Yearly need: 10,000, one per motor. The part seals a power lead where it enters the front wall of a plastic hood, to IP65, beside a housing at about 107 °C.

Take the lead's axis as datum, with distances along it from the wall's outer face.
- Lead: round jacket, 9.2 mm. It is clamped further inside, so the part carries no pull.
- Wall: 1.8 mm thick, with a round hole of 11.2 mm.
- Inside the hood, the roof is flat and 5.7 mm above the axis. The clamp's first tooth is about 3.5 mm in.
- Outside, the motor's flat top is 8.5 mm below the axis. The hood stands on a silicone gasket, 1 mm thick, which lies on that top and sticks out about 0.4 mm in front of the wall. Otherwise the front is open.

It is pushed into the wall from outside before the lead is threaded, and must stay there by itself during assembly. The lead can be bent sideways just in front of the hood.

It has to hold itself in a thin wall and seal twice, on the hole and on the jacket. Silicone takes the heat, and it stretches enough for the barb to be pulled out of the mould.

- The bore is 8.8 mm on a 9.2 mm lead, and the neck is 11.4 mm in an 11.2 mm hole. The 1.3 mm of rubber between them is pressed to 1.0 mm, a squeeze of 23%.
- The neck is 2 mm long for the 1.8 mm wall. Behind it a 12.8 mm barb with a tapered nose snaps through and holds.
- The roof leaves only 5.7 mm, so the barb is cut flat at 5.65 mm above and below. It still grips at both sides.
- The outer flange is 14 mm across and 3 mm thick, and covers the hole's edge by 1.4 mm all round. The gasket sets its size, as its edge begins 7.5 mm below the axis. A flange of 16.8 mm would just clear the motor's top, but would run into the gasket by 0.9 mm in height and 0.4 mm along the axis. At 14 mm it reaches 7 mm below the axis. The tight lead pushes the rim out by about 0.15 mm, and heat does as much again (silicone grows by about 2% from 20 to 100 °C), which leaves 0.2 mm free. A short collar, 1 mm long, continues round the lead where it bends.

CAD program (build123d, mm):

```python
"""Power grommet."""

from build123d import *

HOOD_WALL = 1.8
POWER_D = 9.2
GROMMET_D, GROMMET_T = 14, 3  # the flange stays clear of the hood gasket's edge, also when stretched and hot
GROMMET_NECK_D, GROMMET_BARB_D, GROMMET_BARB_L = 11.4, 12.8, 1.3
LEAD_GRIP = 0.2  # the bore is this much tight on the lead, all round
ON_BASE = (Align.CENTER, Align.CENTER, Align.MIN)


def outline(corners, plane=Plane.XY):
    """A sketch through corners (x, y), or (x, y, radius) where they are rounded."""
    with BuildSketch(plane) as sketch:
        with BuildLine():
            Polyline(*[c[:2] for c in corners], close=True)
        make_face()
        for x, y, radius in (c for c in corners if len(c) > 2):
            fillet(sketch.vertices().sort_by_distance((x, y, 0))[0], radius)
    return sketch.sketch


def section(corners):
    """Half a section (radius, z) to revolve about Z."""
    return outline(corners, Plane.XZ)


bore, neck, barb, grip = POWER_D / 2 - LEAD_GRIP, GROMMET_NECK_D / 2, GROMMET_BARB_D / 2, HOOD_WALL + 0.2
with BuildPart() as grommet:
    revolve(section([(bore, -GROMMET_T - 1), (bore + 1, -GROMMET_T - 1), (bore + 1.6, -GROMMET_T), (GROMMET_D / 2, -GROMMET_T, 0.8), (GROMMET_D / 2, 0), (neck, 0), (neck, grip),
                     (barb, grip), (barb, grip + 0.6), (neck - 0.2, grip + GROMMET_BARB_L), (bore, grip + GROMMET_BARB_L)]), Axis.Z)
    with Locations(*[(0, side * (neck + 1), grip) for side in (-1, 1)]):  # the barb is flat where it lies under the hood's roof
        Box(GROMMET_D, 2.1, GROMMET_BARB_L, align=ON_BASE, mode=Mode.SUBTRACT)

result = grommet.part
```
